On a 17 mm motor shaft, a brake's friction disc must be supported above a ball bearing. Design the piece between them. It turns with the shaft, at up to 3,030 rpm, and passes on a steady spring force of 85 N.

The bearing's inner ring ends at z = 0 and is 19.9 mm outside; only that ring may be touched. A fixed plate surrounds the shaft from z = 0 to 3.0 with a 23 mm opening. Above it the space is free to 27 mm diameter. The disc's underside is at z = 5.2. The disc measures 24 mm outside and 17.2 inside, and needs to lie flat and square over most of its face.

The shaft is ground to 17.01 mm up to z = 0 and narrows to 16.96 mm by z = 1. The piece must slide on by hand. It runs dry. 4,500 a year.

A narrow foot and a wide top are wanted, so the piece is a short sleeve with a flange. The foot is 19.7 mm across and rests on the bearing's inner ring alone. The flange is 22 mm across and 2 mm thick, and backs the disc to within 1 mm of its edge. It starts at z = 3.2, just above the fixed plate, and is narrower than that plate's opening.

The length of 5.2 mm sets the height of the whole brake. The bore is 17.05 mm, 0.09 over the shaft above z = 1, so the piece slides on by hand.

Stress is no concern: 85 N on the foot's 60 mm² is 1.4 MPa. That leaves the choice to machining, and free-cutting steel turns quickly and cleanly from hollow bar. A 0.3 mm chamfer at the lower bore clears the corner at the bearing, and tumbling takes off the burrs.

The model, in CadQuery:

```python
"""Small brake collar. The end of the bearing's inner ring, z = 0 in the brief, lies at z = 8.3 here."""

import cadquery as cq

BEARING_PRESS = 0.012  # ground k5 journals
PLAY = 0.04  # pilots and sliding seats
PLATE_T = 6
PILOT_H = 1.5
NIP = 0.2
STAR_LIFT = 4
FRICTION_T = 1.5


class Joint:
    """The sizes of one joint; each height follows from the one below it."""

    def __init__(self, sleeve_top, journal, bearing_d, bearing_w, inner_ring):
        self.journal = journal
        self.bearing_d = bearing_d
        self.bearing_w = bearing_w
        self.inner_ring = inner_ring
        self.plate_top = sleeve_top + PLATE_T
        self.rear_bearing = sleeve_top - PILOT_H - NIP
        self.star = self.plate_top + STAR_LIFT


SMALL = Joint(sleeve_top=5, journal=17, bearing_d=26, bearing_w=5, inner_ring=19.9)


def lip_bore(j):
    """The opening in a bearing's shoulder, which touches the outer ring only."""
    return j.bearing_d - 3


def brake_collar_section(j):
    """Stands on the rear bearing and backs the lower friction disc"""
    low, high, neck, flange = j.rear_bearing + j.bearing_w, j.star - FRICTION_T, j.inner_ring / 2 - 0.1, lip_bore(j) / 2 - 0.5
    bore = (j.journal + BEARING_PRESS + PLAY) / 2
    return [(bore, low), (neck, low), (neck, high - 2), (flange, high - 2), (flange, high), (bore, high)]


corners = brake_collar_section(SMALL)

result = (
    cq.Workplane("XZ")
    .polyline(corners)
    .close()
    .revolve(360, (0, 0, 0), (0, 1, 0))
    .faces("<Z")
    .edges(cq.selectors.RadiusNthSelector(0))
    .chamfer(0.3)
)
```
